A model servo needs its lower end closed, with the control board held in place there. All sizes are from the middle of the servo's underside, z up, x toward the motor.

1. The case above is 40.5 x 20 mm with its lower edge at z 5.4. Inside a 0.8 mm rim it has a recess 1 mm deep, corners 1.6.
2. Four screws, 2 x 28 mm with heads 3.8 x 1.6, enter from below at (±17.6, ±7.3). Their heads seat at z 2.2 and stay below the surface.
3. The board is 16.4 mm wide and 1 mm thick, from x -17.6 to 0.8, underside at z 5.4. A foam pad 9 x 11 x 4 mm, centred at x -10.5 and squeezed to 3.7 mm, presses it up. It must not touch the motor, which starts at x 1.25.
4. Motor terminals reach down to z 1.7 at x 9.25.
5. A rubber grommet with an 8 mm wide flange sits on the seam at the -x end.
6. Track dust outside; 20,000 a year.

The cover is a shallow tray with bosses, ribs and fences, all drawn in one direction, so it is moulded in glass-filled nylon with 0.5° of draft.

A lip 0.8 mm thick and 0.9 mm high enters the case's recess with 0.05 mm of play a side, which places the cover and makes dust turn a corner. The lip is cut away over 8.4 mm for the grommet. The floor is 1.3 mm thick, which leaves 0.4 mm under the motor terminals.

Screw heads sink 2.2 mm into 4.1 mm counterbores, inside bosses 6.1 mm across. The pad stands on a raised land at z 1.7 and is squeezed to 3.7 mm. Bosses and side ribs end 0.2 mm under the board, so the pad alone carries it and they catch it if it is pushed down. Two fences at x 0.9 keep the board from sliding to the motor. Their tops are bevelled to guide it in.

CAD program (FreeCAD, mm):

```python
"""Bottom cover."""

import math

import FreeCAD as App
import Part
from FreeCAD import Vector

CASE_L, CASE_W, CASE_R = 40.5, 20, 0.8
LOW_SEAM = 5.4
WALL = 1.3
DRAFT = 0.5
EDGE_R = 0.35
SEAM_PLAY = 0.05  # a side, round the bottom cover's lip
SCREW_X, SCREW_Y = 17.6, 7.3
SCREWS = [(sx * SCREW_X, sy * SCREW_Y) for sx in (-1, 1) for sy in (-1, 1)]
SCREW_HOLE = 2.3
POST_D = 4
RIM = 0.8
RECESS_R = 1.6
LOW_RECESS = 1
NOTCH_W = 6.4
BOARD_TOP = LOW_SEAM + LOW_RECESS
SKIRT = 1
LIP = 0.8
HEAD_SINK, HEAD_ROOM, HEAD_BOSS = 2.2, 4.1, 6.1
BOARD_RIB_X, BOARD_RIB_L, BOARD_GAP, BOARD_PLAY, FENCE_LEAD = -0.8, 1.2, 0.2, 0.1, 0.4  # ribs and bosses end BOARD_GAP under the board
PAD_X = -10.5
PAD_Z = 1.7
PAD_L = 9
PAD_W = 11
PAD_R = 1
BOARD_X1 = 0.8
BOARD_T = 1
GROMMET_FLANGE = 0.8


def draft_inset(height):
    return height * math.tan(math.radians(DRAFT))


def prism(wire, height):
    return Part.Face(wire).extrude(Vector(0, 0, height))


def rectangle(x, y, z, length, width):
    """A rectangular wire centred on x, y."""
    a, b = length / 2, width / 2
    corners = [(-a, -b), (a, -b), (a, b), (-a, b), (-a, -b)]
    return Part.makePolygon([Vector(x + dx, y + dy, z) for dx, dy in corners])


def rounded_rectangle(x, y, z, length, width, radius):
    """A rectangular wire with round corners, centred on x, y."""
    a, b = length / 2, width / 2
    i, j = a - radius, b - radius
    up = Vector(0, 0, 1)

    def at(dx, dy):
        return Vector(x + dx, y + dy, z)

    return Part.Wire([
        Part.makeLine(at(-i, -b), at(i, -b)),
        Part.makeCircle(radius, at(i, -j), up, 270, 360),
        Part.makeLine(at(a, -j), at(a, j)),
        Part.makeCircle(radius, at(i, j), up, 0, 90),
        Part.makeLine(at(i, b), at(-i, b)),
        Part.makeCircle(radius, at(-i, j), up, 90, 180),
        Part.makeLine(at(-a, j), at(-a, -j)),
        Part.makeCircle(radius, at(-i, -j), up, 180, 270),
    ])


def plan(z, inset=0, radius=CASE_R):
    """The case's footprint at height z, less inset all round."""
    return rounded_rectangle(0, 0, z, CASE_L - 2 * inset, CASE_W - 2 * inset, radius)


def drafted_plan(bottom, top, inset=0):
    """The case's footprint at height top, drawn in by the draft down to bottom."""
    d = draft_inset(top - bottom)
    return Part.makeLoft([plan(bottom, inset + d, CASE_R - d), plan(top, inset)], True, True)


def discs(z, d, height):
    return [Part.makeCylinder(d / 2, height, Vector(x, y, z)) for x, y in SCREWS]


def corner_posts(z, height, d=POST_D):
    """Four posts round the case screws, each run out into its corner."""
    return [
        prism(rounded_rectangle(sx * (SCREW_X + d / 2), sy * (SCREW_Y + d / 2), z, 2 * d, 2 * d, d / 2), height)
        for sx in (-1, 1) for sy in (-1, 1)
    ]


def bottom_cover_skin():
    skin = drafted_plan(0, LOW_SEAM)
    return skin.makeFillet(EDGE_R, [e for e in skin.Edges if e.CenterOfMass.z < 0.01])


def make_bottom_cover():
    wall, rest, fence = RIM + SEAM_PLAY + LIP, BOARD_TOP - BOARD_T - BOARD_GAP, BOARD_X1 + BOARD_PLAY

    lip_top = BOARD_TOP - 0.1
    lip = prism(plan(LOW_SEAM, RIM + SEAM_PLAY, RECESS_R), lip_top - LOW_SEAM)
    lip = lip.makeChamfer(0.2, [e for e in lip.Edges if e.CenterOfMass.z > lip_top - 0.01])
    cover = bottom_cover_skin().fuse(lip).removeSplitter()
    cover = cover.cut(drafted_plan(WALL, BOARD_TOP, wall))

    # room for the grommet
    notch_w = NOTCH_W + 2 * GROMMET_FLANGE + 0.4
    cover = cover.cut(Part.makeBox(6, notch_w, LOW_RECESS, Vector(-CASE_L / 2 - 3, -notch_w / 2, LOW_SEAM)))

    # land for the pad
    pad = prism(rounded_rectangle(PAD_X, 0, WALL, PAD_L, PAD_W, PAD_R), PAD_Z - WALL)

    # screw bosses, board ribs, and two fences that keep the board from the motor
    d = draft_inset(rest - WALL)
    inner = [Part.makeCone(HEAD_BOSS / 2, HEAD_BOSS / 2 - d, rest - WALL, Vector(x, y, WALL)) for x, y in SCREWS]
    inner += corner_posts(rest, BOARD_TOP - rest)
    top = BOARD_TOP - 0.1
    for side in (-1, 1):
        y = side * (CASE_W / 2 - wall)
        inner.append(Part.makeLoft([
            rectangle(BOARD_RIB_X, y, WALL, SKIRT, 2 * BOARD_RIB_L),
            rectangle(BOARD_RIB_X, y, rest, SKIRT - 2 * d, 2 * BOARD_RIB_L - 2 * d),
        ], True, True))
        points = [
            (fence, WALL),
            (fence + SKIRT + 0.1, WALL),
            (fence + SKIRT, top),
            (fence + FENCE_LEAD, top),
            (fence, top - FENCE_LEAD),
            (fence, WALL),
        ]
        profile = Part.makePolygon([Vector(px, y - BOARD_RIB_L, pz) for px, pz in points])
        inner.append(Part.Face(profile).extrude(Vector(0, 2 * BOARD_RIB_L, 0)))
    inner = inner[0].multiFuse(inner[1:]).removeSplitter()
    inner = inner.common(prism(plan(0, wall - 0.4, RECESS_R - 0.4), BOARD_TOP))

    cover = cover.fuse(pad).fuse(inner).removeSplitter()
    cover = cover.cut(discs(0, HEAD_ROOM, HEAD_SINK))
    cover = cover.cut(discs(0, SCREW_HOLE, BOARD_TOP))
    return cover.removeSplitter()


result = make_bottom_cover()
Part.show(result)
```
